A 10-inch-class propeller is needed for the rotors of a load-carrying drone that turn clockwise seen from above, 6,000 a year. It sits on a flat 14 mm motor face around a 5 mm shaft that stands 17 mm proud and is threaded M5, and is clamped by a lock nut 7.1 mm high with an 11.8 mm flange; the next propeller's axis is 273 mm away. At full power it must give 39 N from 0.69 N m, it may reach 18,700 rpm, and it meets dust and grass.

Three blades on a 250 mm circle leave 23 mm to the next propeller. The blades are set 3° steeper than a 127 mm pitch, but at most at 27°, which makes their pitch about 160 mm at three quarters of the radius. The widest chord is about 22 mm. Whether this gives 39 N is to be tested.

Speed loads the blade most. One blade is about 4.6 g, centred about 51 mm out, so at 18,700 rpm (1,958 rad/s) it pulls 0.0046 × 0.051 × 1,958² ≈ 0.9 kN. It therefore runs almost straight out from the middle of the hub, rising 1.5 mm to the tip, so that the pull hardly bends the root. Thickness falls from about 4 mm at the hub to about 1 mm at the tip.

Glass-filled nylon, injection moulded, gives the twisted shape in one shot; the edges are 0.7 mm thick. The hub is 13 mm across, to back the nut's flange, and 8.5 mm high, which leaves 1.4 mm of shaft above the nut. The bore is drilled to 5.1 mm after moulding, for a close fit on the shaft.

The model, in FreeCAD:

```python
"""Propeller CW."""

import math
import FreeCAD as App
import Part
from FreeCAD import Vector

DRAFT = 1
PROP_D, PROP_PITCH, INCIDENCE, ROOT_ANGLE = 250, 127, 3, 27
HUB_D, HUB_H, HUB_PARTING, PROP_BORE, EDGE_T = 13, 8.5, 3.6, 5.1, 0.7
BLADE_Z, TIP_RISE = 4, 1.5  # each blade runs straight out from the middle of the hub, so that its pull doesn't bend its root
MOULDED_BORE, DIAPHRAGM = 4.7, 2  # the hub is filled from its axis through a diaphragm, which the drill takes out
BLADE = [(4, 4.7, -4.7, 4.6), (13, 6.3, -6.3, 4.2), (22, 8.5, -8.6, 3.7), (32, 10, -9.6, 3.2), (45, 11, -9, 2.7), (60, 11.5, -7.4, 2.3), (75, 11.2, -5.6, 2),
         (90, 10.1, -4.2, 1.7), (103, 8.7, -3.3, 1.45), (113, 7.2, -2.4, 1.25), (119, 6, -1.8, 1.15), (123, 4.7, -1.1, 1.1), (PROP_D / 2, 3.2, 0.2, 1.05)]


def slope(height, angle=DRAFT):
    return height * math.tan(math.radians(angle))


def blade_chord(radius, lead, trail):
    """Trailing and leading end of the chord, as (y, z)."""
    angle = min(math.degrees(math.atan(PROP_PITCH / (2 * math.pi * radius))) + INCIDENCE, ROOT_ANGLE)
    z = BLADE_Z + TIP_RISE * radius / (PROP_D / 2)
    rise = slope((lead - trail) / 2, angle)
    return (trail, z - rise), (lead, z + rise)


def spline(points, parameters):
    curve = Part.BSplineCurve()
    curve.interpolate(Points=points, Parameters=parameters)
    return curve.toShape()


def blade_section(radius, lead, trail, thick):
    """A nearly flat-bottomed aerofoil, thickest a third behind its leading edge."""
    (y0, z0), (y1, z1) = blade_chord(radius, lead, trail)
    shape, tail, nose = [(0, 0), (0.2, 0.45), (0.45, 0.87), (0.68, 1), (0.87, 0.75), (1, 0)], Vector(radius, y0, z0), Vector(radius, y1, z1)
    bevel, steps = (nose - tail).normalize() * (EDGE_T / 2), [s for s, _ in shape]
    back, face = ([tail + bevel + (nose - tail - bevel * 2) * s + Vector(0, 0, side * (EDGE_T / 2 + share * (thick - EDGE_T) * t)) for s, t in shape] for side, share in ((1, 0.7), (-1, 0.3)))
    return Part.Wire([spline(back, steps), Part.makeLine(back[-1], nose), Part.makeLine(nose, face[-1]),
                      spline(face[::-1], [1 - s for s in steps[::-1]]), Part.makeLine(face[0], tail), Part.makeLine(tail, back[0])])


def make_propeller_ccw(drilled=True):
    blade = Part.makeLoft([blade_section(*row) for row in BLADE], True, False, False, 8)
    lower = Part.makeCone(HUB_D / 2 - slope(HUB_PARTING), HUB_D / 2, HUB_PARTING)
    upper = Part.makeCone(HUB_D / 2, HUB_D / 2 - slope(HUB_H - HUB_PARTING), HUB_H - HUB_PARTING, Vector(0, 0, HUB_PARTING))
    blades = [blade.rotated(Vector(0, 0, 0), Vector(0, 0, 1), angle) for angle in (0, 120, 240)]
    propeller = lower.fuse(upper).removeSplitter().multiFuse(blades).removeSplitter()
    bore = Part.makeCylinder((PROP_BORE if drilled else MOULDED_BORE) / 2, HUB_H, Vector(0, 0, 0 if drilled else DIAPHRAGM))
    propeller = propeller.cut(bore)
    return propeller.cut(Part.makeCone(PROP_BORE / 2 + 0.3, PROP_BORE / 2, 0.3)).removeSplitter()


drilled = True

result = make_propeller_ccw(drilled).mirror(Vector(0, 0, 0), Vector(0, 1, 0))
Part.show(result)
```
